Each of a drone's four leg ends is joined to a skid by one of these, 240 a year in all. The leg is a 15 mm tube that leans 13 degrees from upright and stops 15 mm short of the skid's axis; the skid is a 10 mm tube with a 1 mm wall that crosses it at a right angle, runs on to both sides and lies with its axis 10 mm above the ground on foam sleeves, which the joint must not undercut. A hard landing brings 365 N up the leg, and a dragging one about 80 N along the skid; skids are slid in after the legs are fitted and must not turn or creep while the adhesive cures.

Two tubes at a right angle can be held by one turned piece with a cross hole, so I make it from 6061-T6 bar.

The leg's socket is 15.2 mm across and 17 mm deep, with a 1.4 mm wall, and its solid floor takes the 365 N directly. The epoxy has about 800 mm² to hold on to. The skid passes a 10.2 mm eye drilled across the 19 mm head.

An M3 thread enters the eye from the side, through 4.4 mm of metal. Its screw pinches the skid in place while the adhesive sets, and backs it up against drag.

Below the eye 2.4 mm of metal is left, and the end is tapered. Even with the 13 degree lean, its lowest point stays over 1 mm above the ground, so the foam touches first.

Between head and socket the piece is solid, so I turn it down to a 14 mm waist to save weight.

CAD program (build123d, mm):

```python
"""Tee. Z runs up the strut, Y along the skid."""

from build123d import *

GLUE = 0.2  # on the diameter: a bond line of 0.1 a side
LEAD_IN = 0.4
STRUT_D = 15
SKID_D = 10
TEE_D, TEE_WAIST_D, TEE_HEAD_D, TEE_TOP, TEE_SEAT, TEE_BOTTOM = 18, 14, 19, 32, 15, -7.5  # along the strut, from the skid's axis
TEE_OUTSIDE = (
    (TEE_HEAD_D - 7, TEE_BOTTOM), (TEE_HEAD_D, TEE_BOTTOM + 3), (TEE_HEAD_D, 4), (TEE_WAIST_D, 8), (TEE_WAIST_D, TEE_SEAT - 5),
    (TEE_D, TEE_SEAT - 1), (TEE_D, TEE_TOP - LEAD_IN), (TEE_D - 2 * LEAD_IN, TEE_TOP),
)
TEE_BORE, TEE_EYE = STRUT_D + GLUE, SKID_D + GLUE
TEE_INSIDE = ((0, TEE_BOTTOM), (0, TEE_SEAT), (TEE_BORE, TEE_SEAT), (TEE_BORE, TEE_TOP - LEAD_IN), (TEE_BORE + 2 * LEAD_IN, TEE_TOP))
LOW = (Align.CENTER, Align.CENTER, Align.MIN)


def section(outside, inside=None):
    """Half of a turned piece's section, from its lists of (diameter, z)."""
    inside = inside or ((0, outside[0][1]), (0, outside[-1][1]))
    with BuildSketch(Plane.XZ) as half:
        Polygon(*[(d / 2, z) for d, z in (*outside, *inside[::-1])], align=None)
    return half.sketch


with BuildPart() as tee:
    revolve(section(TEE_OUTSIDE, TEE_INSIDE), axis=Axis.Z)
    Cylinder(TEE_EYE / 2, TEE_HEAD_D, rotation=(90, 0, 0), mode=Mode.SUBTRACT)
    with Locations(Rot(0, 90, 0)):
        Cylinder(3 / 2, TEE_HEAD_D, align=LOW, mode=Mode.SUBTRACT)  # M3 pinch screw

result = tee.part
```
